Coolant spray reaches the drive end of a servo motor, where a lip seal closes the gap round the shaft. A part on the shaft in front of the seal should throw off most of the spray first.

From the motor's flange face, rearward:
- the recess round the shaft is 52 mm across and runs from -2 mm to the seal's front face at 8 mm;
- the shaft is 29.9 mm there and 24 mm in front of station 0.

It turns with the shaft at up to 3,500 rpm and mustn't touch the recess. Fitters remove it by hand to reach the seal, and put it back without tools. It must not scratch the seal's track. 2,000 a year.

Fitting by hand over a ground track calls for something soft that holds by its own stretch, with no screw or clip. A plain disc of nitrile rubber does that and stands up to coolant and oil. One stroke of a steel-rule die cuts it from 3 mm sheet.

The bore is cut at 28.5 mm. On the 29.9 mm shaft it stretches by 5 %, which grips but still lets the disc pull off.

The outside is cut at 50 mm. Stretching pushes it out by nearly 0.5 mm in radius, so about 0.5 mm is left to the 52 mm recess: a narrow way in for spray, without rubbing. At 3 mm thick, the disc fits the recess with room before the seal.

The part in build123d (millimetres):

```python
"""Flinger. Drawn as cut, before it is stretched over the shaft.

Z = 0 is the disc's front face, which sits 4 mm behind the motor's flange face; Z points rearward.
"""

from build123d import *

FLINGER_D = 50
FLINGER_WIDTH = 3
FLINGER_STRETCH = 1.4
SEAL_TRACK_D = 29.9
FLINGER_BORE = SEAL_TRACK_D - FLINGER_STRETCH
outer = FLINGER_D
bore = FLINGER_BORE
length = FLINGER_WIDTH
centred = False
edge = 0.0

with BuildPart() as ring:
    with BuildSketch(Plane.XY.offset(-length / 2 if centred else 0)):
        Circle(outer / 2)
        Circle(bore / 2, mode=Mode.SUBTRACT)
    extrude(amount=length)
    if edge:
        chamfer(ring.edges().filter_by(GeomType.CIRCLE), edge)

result = ring.part
```
